- A drone's fuselage hangs from its two wing joiners by a pair of these, one on the inner face of each plywood side frame.
- Datum: x forward, z up, in the plane of the side frame; mm.
- Joiners: carbon tubes, 14 thick at x 20 and 12 thick at x -72, both at z 254. They are drawn out after every flying day and pushed in again.
- Side frame: 3 mm plywood, top edge at z 254 by the joiners, with oversize half-round notches for them.
- Wing leads pass between the joiners, at x -54 to -14, z 241 to 256.
- Room: bulkheads at x -112 and 63; the outer skin above at z 267 by the front joiner and 264 by the rear.
- Load: 114 N upward from the joiners at 3 g.
- Two per aircraft, 600 a year.

Tubes that slide in and out every day would soon wear plywood holes oval, so the joiners bear in metal. I cut the plate from 2 mm 6061-T6 by laser, with holes of 14.2 and 12.2 mm, and anodise it, since bare aluminium corrodes against carbon.

The joiners push upward, so the strip above each hole matters. It is thinnest over the rear one, with 2.3 mm. Even if that joiner took all 114 N at the crown of its hole, the strip, as a beam 2.3 mm high and 2 mm thick, held at both ends of a 12.2 mm span, would bend at 114 x 12.2 / 8 / 1.76 = 99 MPa at most. 6061-T6 yields at about 276 MPa. Below the holes the plate reaches down to z = 234, which gives it area to bond to the frame.

Three M3 threads, two near the ends and one between the joiners, clamp it to the plywood as well, so the joint doesn't depend on glue alone. The leads get a window of 40 x 15 mm with rounded corners.

CAD program (CadQuery, mm):

```python
"""Spar plate. Bonded and screwed to a side frame; the fuselage hangs from the joiners by it.
Drawn lying flat: the aircraft's z is y here, and the thickness runs along z."""

import cadquery as cq

# x, d  # d: the sleeve; joiner and outer spar are 2 smaller
MAIN_SPAR = (20, 16)
REAR_SPAR = (-72, 14)
SPAR_Z = 254
SPAR_PLATE = [(-96, 234), (42, 234), (42, 246), (27, 265), (12, 265), (-77, 262.3), (-96, 246)]
SPAR_PLATE_T, SPAR_PLATE_SCREWS = 2, [(-88, 242), (-2, 242), (34, 241)]
CABLE_WINDOW = (-54, -14, 241, 256)


def window(x0, x1, y0, y1, radius):
    return (
        cq.Workplane("XY")
        .center((x0 + x1) / 2, (y0 + y1) / 2)
        .rect(abs(x1 - x0), abs(y1 - y0))
        .extrude(SPAR_PLATE_T)
        .edges("|Z")
        .fillet(radius)
    )


def spar_plate_blank():
    plate = cq.Workplane("XY").polyline(SPAR_PLATE).close().extrude(SPAR_PLATE_T)
    plate = plate.edges("|Z").fillet(4)
    for x, d in (MAIN_SPAR, REAR_SPAR):
        plate = plate.cut(
            cq.Workplane("XY")
            .center(x, SPAR_Z)
            .circle((d - 1.8) / 2)
            .extrude(SPAR_PLATE_T)
        )
    return plate.cut(window(*CABLE_WINDOW, 3))


screws = (
    cq.Workplane("XY")
    .pushPoints(SPAR_PLATE_SCREWS)
    .circle(3 / 2)  # M3
    .extrude(SPAR_PLATE_T)
)

result = spar_plate_blank().cut(screws)
```
